- One of four visible, tapered legs of a low outdoor table.
- Datum: the centre of a 4 mm vent hole, at the underside of the flat, level steel plate that the leg's top meets.
- The leg leans 11° outward. The centre of its lower end lies 62.2 mm outward and 319.7 mm below the datum.
- Screw washers, 12 mm across, sit under the plate, centred 33 mm outward, and 22 mm inward at 14 mm to either side. Leave 4 mm clear beside them.
- A plastic foot plugs into the lower end. Its stem is 12 mm long with crush ribs 16.4 mm across, which want 0.4 mm of squeeze, and its shoulder is 18 mm across.
- Loads: 230 N upward from the floor, and a sideways knock of 125 N at the lower end.
- Rain and condensation.
- 40,000 a year.

The knock bends the leg most at its top: 125 x 320 = 40 N m. A mild steel tube of 30 x 1.5 mm takes that at 40,000 / 912 mm³ = 44 MPa, and its outside leaves about 5 mm to the nearest washer for the weld.

Bending fades toward the floor, so the leg can slim down there. It stays parallel above and tapers over the lower 150 mm to 20 mm. Rotary swaging forms this from the one tube, with no seam to grind, and thickens the wall to 2 mm at the tip. The last 10 mm is straight, with a bore sized to 16 mm on a mandrel, so the foot's ribs get their 0.4 mm of squeeze and its shoulder bears on steel.

The top is sawn at 11° to sit flat on its plate, where it is welded all round. Phosphate, dip primer and powder follow.

The model, in FreeCAD:

```python
"""Leg."""

from math import cos, radians

import FreeCAD as App
import Part
from FreeCAD import Vector

HEIGHT = 362
PANEL_T = 1.2
PANEL_DROP = 1.5  # below the top of the rim
BED_T = 2
BAR_H = 20
LEAN = 11
LEG_D, TIP_D = 30, 20
TAPER_L = 150
LEG_WALL = 1.5  # of the tube; swaging thickens it toward the tip
TIP_BORE, TIP_SEAT = 16, 10  # the dies' straight land, where a mandrel sizes the bore for the foot cap
LEG_PLATE_T, MOUNT_T = 4, 6  # thickness of the leg's plate, and of the tapped plate above it that it screws to
CAP_H = 7.5
DOME_R = 11
PANEL_Z = HEIGHT - PANEL_DROP - PANEL_T
FRAME_Z = PANEL_Z - BED_T - BAR_H
LEG_Z = FRAME_Z - MOUNT_T - LEG_PLATE_T
LEG_L = (LEG_Z - DOME_R) / cos(radians(LEAN)) + DOME_R - CAP_H
LEG_BORE = LEG_D - 2 * LEG_WALL


def leg_tube(half_section):
    """A tube from its tip at z = 0, sawn at the lean at its top."""
    points = [Vector(r, 0, z) for r, z in half_section]
    profile = Part.Face(Part.makePolygon(points + points[:1]))
    tube = profile.revolve(Vector(0, 0, 0), Vector(0, 0, 1), 360)
    offcut = Part.makeBox(2 * LEG_D, 2 * LEG_D, 2 * LEG_D, Vector(-LEG_D, -LEG_D, 0))
    offcut.Placement = App.Placement(Vector(0, 0, LEG_L), App.Rotation(Vector(0, 1, 0), LEAN))
    return tube.cut(offcut)


# One length of tube, tapered by rotary swaging; a stop in the swager sets its length
outside = [(TIP_D / 2, 0), (TIP_D / 2, TIP_SEAT), (LEG_D / 2, TAPER_L), (LEG_D / 2, LEG_L + LEG_D)]
inside = [(LEG_BORE / 2, LEG_L + LEG_D), (LEG_BORE / 2, TAPER_L), (TIP_BORE / 2, TIP_SEAT), (TIP_BORE / 2, 0)]

result = leg_tube(outside + inside)
Part.show(result)
```
